- The one control on a small robot's chest: children press it, and it glows in the colour of lamps behind it.
- It moves in a 12.9 mm round hole through a bezel 3 mm thick. Datum: the bezel's back face.
- A foam ring, 14 mm outside and 10.4 inside, pushes the button forward from a circuit board 4.1 mm behind the datum.
- A switch on that board has a 2.2 mm plunger, whose top is 2.1 mm behind the datum. It needs 1.6 N and moves 0.3 mm.
- A distance sensor, 4.4 mm wide and 1 mm thick, is stuck to the bezel's back above the button. Its lower edge is 7.3 mm from the hole's axis, and the button must not touch it.
- At rest the button must not touch the switch, and it must not fall out of the front.

The button has to slide, glow and stay captive, which one moulding in diffusing PC can do. Its 12.6 mm body leaves 0.15 mm all round in the hole. A 14.0 mm flange, 1 mm thick, bears on the bezel's back and gives the foam ring its seat.

The distance sensor limits the flange. At 14.4 mm its edge would be 0.1 mm from the sensor, and the button's 0.15 mm of side play would let it strike the sensor by 0.05 mm. The 14.0 mm flange leaves at least 0.15 mm to the sensor and still laps the bezel by at least 0.4 mm.

The face is slightly domed. Its middle stands 0.3 mm proud of the bezel, where a finger finds it, and its edge lies 0.2 mm below. The back is hollowed to 10.2 mm, which leaves 1.3 to 1.6 mm of face for the lamps to shine through.

A 2.4 mm stem in the middle reaches 1.85 mm behind the datum. That leaves 0.25 mm of free travel before the plunger, so the resting button does not touch the switch. The full stroke is 0.55 mm.

The model, in build123d:

```python
"""Chest button. Its flange bears on the back of the bezel at z = 0."""

import math
from build123d import *

DRAFT = 0.6
BOARD_THICK = 1.0
CUT = Mode.SUBTRACT


def tan(angle):
    return math.tan(math.radians(angle))


def sketch_plane(on):
    """The plane that a feature is drawn on, and the sign of its heights: "x" has (y, z), "y" has (x, z), "z" has (x, y)."""
    return {"x": (Plane.YZ, 1), "y": (Plane.XZ, -1), "z": (Plane.XY, 1)}[on] if isinstance(on, str) else (on, 1)


def post(d, start, end, at=(0, 0), draft=0.0, on="z"):
    """A round post, d across at its start, that narrows by its draft toward its end."""
    plane, sign = sketch_plane(on)
    base, height = Plane(plane.from_local_coords((*at, sign * start)), plane.x_dir, plane.z_dir * math.copysign(1, sign * (end - start))), abs(end - start)
    return Solid.make_cone(d / 2, d / 2 - height * tan(draft), height, base) if draft else Solid.make_cylinder(d / 2, height, base)


def dome(radius, rim, apex, base, on="z"):
    """A disc from base to rim, crowned to apex by part of a sphere."""
    sphere = (radius**2 + (apex - rim) ** 2) / (2 * (apex - rim))
    crown = Edge.make_three_point_arc((radius, 0, rim), (radius / 2, 0, apex - sphere + math.sqrt(sphere**2 - radius**2 / 4)), (0, 0, apex))
    sides = Wire.make_polygon([(0, 0, apex), (0, 0, base), (radius, 0, base), (radius, 0, rim)], close=False)
    return Solid.revolve(Face(Wire([crown, *sides.edges()])), 360, Axis.Z).moved(sketch_plane(on)[0].location)


BUTTON_R = 6.3
BEZEL_Y = (-24.5, -27.5)
BUTTON_BOARD_Y = -19.4
BUTTON_LASH = 0.25
SWITCH_HEIGHT = 2.0
BUTTON_STEM_Y = BUTTON_BOARD_Y - BOARD_THICK - SWITCH_HEIGHT - BUTTON_LASH

proud, stem = BEZEL_Y[0] - BEZEL_Y[1], BEZEL_Y[0] - BUTTON_STEM_Y
with BuildPart() as button:
    add([dome(BUTTON_R, proud - 0.2, proud + 0.3, 0), post(2 * BUTTON_R + 1.4, -1, 0)])  # the flange stays clear of the distance sensor
    add(post(2 * BUTTON_R - 2.4, -1, proud - 1.3, draft=DRAFT), mode=CUT)
    add(post(2.4, stem, proud - 1, draft=-DRAFT))

result = button.part
```
